At the tail of a quadcopter, the removable cover snaps onto a single upright pin by means of a soft rubber grommet. From the upper face of the 1.5 mm frame plate, on the pin's axis, the grommet's underside sits at 18.5 mm and its top at 23 mm, and its bore is 4 mm; the plate has a 3.4 mm hole, reached from below. The cover weighs about 135 g, comes down onto the pin at a tilt of 4°, and is taken off by hand at every folding of the aircraft; 1,000 pins a year.

The pin has to hold the cover in flight and still let go to a hand, so a small head does the work: 4.4 mm across against a 4 mm bore, only 0.2 mm of rubber to push aside all round.

Below the head, a 4 mm neck fits the grommet, and a shoulder 18.5 mm above the plate carries it. Above the head, a long cone narrows to 2.4 mm and finds the bore while the cover is still tilted. The whole pin is 32.5 mm high.

Every feature is round, so it is turned from aluminium 6061-T6 bar. The foot widens to 9 mm to stand firmly on the thin plate, and the shank is 6 mm. An M3 thread 9 mm deep in the foot takes a screw from below, so nothing shows or catches on top.

The model, in CadQuery:

```python
"""Canopy post. The grommet snaps over the head and sits on the shoulder."""

import cadquery as cq

ARM_Z, ARM_D = 187, 30
PLATE_T = 1.52
WALL_H = ARM_D  # both plates lie on the tubes
DECK_Z = ARM_Z - ARM_D / 2
ROOF_Z = DECK_Z + WALL_H + PLATE_T
POST_TAP_L = 9
GROMMET_Z = 225
CANOPY_POST_TOP = 236
GROMMET_BORE = 4
GROMMET_PANEL = 1.5
GROMMET_LIP = 1.5
POST_SHOULDER, POST_HEAD = GROMMET_Z - GROMMET_PANEL - GROMMET_LIP - ROOF_Z, GROMMET_Z + GROMMET_LIP - ROOF_Z
CANOPY_POST = [(4.5, 0), (4.5, 3), (3, 5), (3, POST_SHOULDER), (GROMMET_BORE / 2, POST_SHOULDER), (GROMMET_BORE / 2, POST_HEAD),
               (2.2, POST_HEAD + 0.2), (2.2, POST_HEAD + 1.5), (1.2, CANOPY_POST_TOP - ROOF_Z)]  # radius, height


def turned(*profile):
    """A closed (radius, z) profile revolved about z."""
    return cq.Workplane("XZ").polyline(profile).close().revolve(360, (0, 0, 0), (0, 1, 0))


def tapped_m3(z, way):
    """A blind M3 hole with its tap drill's run-out and point."""
    return turned((0, z), (1.5, z), (1.5, z + way * POST_TAP_L), (1.25, z + way * POST_TAP_L), (1.25, z + way * (POST_TAP_L + 2)), (0, z + way * (POST_TAP_L + 2.75)))


post = turned((0, 0), *CANOPY_POST, (0, CANOPY_POST[-1][1])).cut(tapped_m3(0, 1))

result = post
```
